- Closes the top of a desktop robot's trunk. Staff open it often, without tools, to reach plugs.
- Datum: middle of the trunk's flat rim, z up.
- The trunk is 83 × 62 mm outside with 3.5 mm corners. Its opening is 79 × 58 mm, with a 0.4 mm chamfer. Inside, the front and rear walls each have a groove for a snap, in the middle: 20 mm long, 0.8 mm deep, open from z −2.4 to −0.85, with the lower flank at 45° and the upper one 60° from the vertical.
- Plugs inside rise to z +5.
- A row of solder pins, 50 mm long, stands 27.7 mm in front of the middle and reaches z −1.8.
- At the rear, a USB plug body of 10.6 × 8.5 mm enters 18 mm to the right at z −1.6. A switch 18 mm to the left, at z −0.5, is worked by fingertip.
- A buzzer behind the rear wall must be heard.
- A hand leans on it with 100 N, indoors.
- 50 a year.

Frequent opening without tools calls for a snap. The lid is PLA, printed top down so that lip and ridges point upward.

A lip 2.4 mm deep locates it with 0.2 mm play a side. Ridges 18 mm long in front and behind reach 0.6 mm past the opening's edge, so the trunk's long walls bow to let them by. Their lower flank leads in at 45°; the upper one, 60° from the vertical, holds harder.

The roof is 3 mm thick. Taken as a strip across 58 mm, it sees 100 × 58 / 8 / (79 × 3² / 6) = 6.1 MPa. The load goes down through a neck that stands on the rim and leaves a 1 mm shadow gap.

The ceiling lies 8 mm above the rim, 3 mm over the plugs. The front lip is thinned by 0.3 mm to clear the solder pins. The rear wall has cutouts for plug and switch, and four slots for sound.

The model, in CadQuery:

```python
"""Lid. The origin lies 101 mm below the brief's datum. The front is at -y; the brief's right, as seen from behind, is at -x."""

import math
import cadquery as cq

WALL = 2
LEAD_IN = 0.4
BODY_W = 83
BODY_R = 3.5
BODY_D = 62  # depth
BEVEL_INSET = 1.2  # inner bevels are smaller by this, for an even wall
RIM_Z = 101
CHARGE_OPENING, SWITCH_OPENING = (12, 9.5), (14, 9.5)  # for a USB micro-B plug's largest body, 10.6 x 8.5, and for a fingertip
LID_TOP_Z, LID_BEVEL, REVEAL, REVEAL_DEPTH = 112, 3, 1, 1.2
LID_T, LIP_H, LIP_T, LIP_PLAY, LIP_RELIEF = 3, 2.4, 1.2, 0.2, (0.3, 1)
CATCH_W, CATCH_BARB, CATCH_LAND, CATCH_Z, CATCH_HOLD = 18, 0.6, 0.2, 99.7, 60
SOUND_SLOT, SOUND_PITCH, SOUND_SLOTS, SOUND_Z = (1.6, 3.6), 3.2, 4, 105.5
CARD_W = 51.6
BOARD_T = 1.6
BOARD_Z = 96.4
CHARGE_X, SWITCH_X = -18, 18
CHARGE_Z, SWITCH_Z = BOARD_Z + BOARD_T + 1.4, BOARD_Z + BOARD_T + 2.5


def across_y(y):
    """Workplane at y with x to the right and z up; it extrudes toward the front."""
    return cq.Workplane("XZ", origin=(0, y, 0))


def block(x, y, z):
    """Box between two values on each axis."""
    size = [b - a for a, b in (x, y, z)]
    return cq.Workplane("XY").box(*size, centered=False).translate((x[0], y[0], z[0]))


def rounded(length, width, radius, z0, z1):
    """Round-cornered prism."""
    return (
        cq.Workplane("XY", origin=(0, 0, z0))
        .rect(length, width)
        .extrude(z1 - z0)
        .edges("|Z")
        .fillet(radius)
    )


def port(x, z, size):
    """Opening in the rear wall for the USB plug or the switch"""
    return across_y(BODY_D / 2).center(x, z).rect(*size).extrude(2 * WALL).edges("|Y").fillet(1.5)


def catch():
    """The lid's rear ridge: a 45 degree flank leads in from the lip's very edge, and a steeper one holds."""
    tip, fall = BODY_D / 2 - WALL + CATCH_BARB, 1 / math.tan(math.radians(CATCH_HOLD))
    top, low = CATCH_Z + CATCH_LAND / 2, CATCH_Z - CATCH_LAND / 2
    rise = low - (RIM_Z - LIP_H)
    return (
        cq.Workplane("YZ")
        .polyline([
            (tip - rise - LEAD_IN, low - rise),
            (tip - rise, low - rise),
            (tip, low),
            (tip, top),
            (tip - rise - LEAD_IN, top + (rise + LEAD_IN) * fall),
        ])
        .close()
        .extrude(CATCH_W / 2, both=True)
    )


room_w, room_d = BODY_W - 2 * WALL, BODY_D - 2 * WALL
lip_w, lip_d = room_w - 2 * LIP_PLAY, room_d - 2 * LIP_PLAY
skirt_z, ceiling_z, lip_z = RIM_Z + REVEAL, LID_TOP_Z - LID_T, RIM_Z - LIP_H

room = (
    rounded(room_w, room_d, WALL, skirt_z, ceiling_z)
    .faces("|Z").edges().chamfer(LID_BEVEL - BEVEL_INSET)
)
lid = rounded(BODY_W, BODY_D, BODY_R, skirt_z, LID_TOP_Z).faces(">Z").edges().chamfer(LID_BEVEL)

# The neck stands on the shell's rim and leaves a shadow gap; the lip locates the lid
neck = rounded(BODY_W - 2 * REVEAL_DEPTH, BODY_D - 2 * REVEAL_DEPTH, BODY_R - 1, RIM_Z, skirt_z)
lip = rounded(lip_w, lip_d, 2, lip_z, RIM_Z).faces("<Z").edges().chamfer(LEAD_IN)
lid = (
    lid.union(neck)
    .union(lip)
    .cut(rounded(lip_w - 2 * LIP_T, lip_d - 2 * LIP_T, 0.8, lip_z, ceiling_z))
    .cut(room)
)

# A ridge in front and one behind snap into the shell, whose long walls bow along their layers
lid = lid.union(catch()).union(catch().mirror("XZ"))

# The front lip clears the row of solder pins
inner_y = LIP_T - lip_d / 2
lid = lid.cut(block((-CARD_W / 2, CARD_W / 2), (inner_y - LIP_RELIEF[0], inner_y), (lip_z, lip_z + LIP_RELIEF[1])))

lid = lid.cut(port(CHARGE_X, CHARGE_Z, CHARGE_OPENING)).cut(port(SWITCH_X, SWITCH_Z, SWITCH_OPENING))

# Sound slots behind the buzzer
lid = lid.cut(
    across_y(BODY_D / 2)
    .center(0, SOUND_Z)
    .rarray(SOUND_PITCH, 1, SOUND_SLOTS, 1)
    .slot2D(SOUND_SLOT[1], SOUND_SLOT[0], 90)
    .extrude(2 * WALL)
)

result = lid
```
